We bolt a drone's printed arms together at the corners, and the plastic must not carry the bolts' preload. Please design the liner for the arm's bolt boss.

The boss is 14 mm across and 13.5 mm long from joint face to washer face; keep at least 3.5 mm of plastic round the hole, adhesive gap included. An M4 bolt runs through with 1.5 kN of tension. At the joint the liner butts against a metal ring, 4.3 mm bore and 6 mm outside; at the other end lies a 9 mm washer. A hard landing pushes the joint sideways with about 125 N at each bolt, and friction at the end faces should hold it. Outdoor use. We need 1,600 a year.

A plain ring does this: 4.3 mm bore to clear the bolt, 6 mm outside to match the ring it meets, and 13.5 mm long so that it ends flush with both faces of the boss.

The end area is π/4 × (6² − 4.3²) = 13.8 mm², so 1.5 kN presses with 110 MPa, under half the yield of 6061-T6. At a friction of 0.15 each face holds 225 N against the 125 N sideways. With 0.15 mm of adhesive all round, 3.85 mm of plastic remains.

Steel would also do, but weighs nearly three times as much for no gain here. The ring is turned from 7 mm bar, drilled and faced to length. Length is the size that matters: a short sleeve would hand the preload back to the plastic.

The part in OpenSCAD (millimetres):

```openscad
// Boss sleeve. Bonded flush into an arm's boss, on the pins of a corner jig. A bolt clamps two of these and a key's sleeve end to end, with 1.5 kN and 110 MPa:
// no plastic bears its preload.

$fn = 96;

KEY_W = 9;
BOLT_GRIP = 18;
BOSS_SLEEVE = [4.3, 6, BOLT_GRIP - KEY_W / 2];  // bore, outside, length

module ring(inside, outside, height) {
    linear_extrude(height)
        difference() {
            circle(d = outside);
            circle(d = inside);
        }
}

ring(BOSS_SLEEVE[0], BOSS_SLEEVE[1], BOSS_SLEEVE[2]);
```
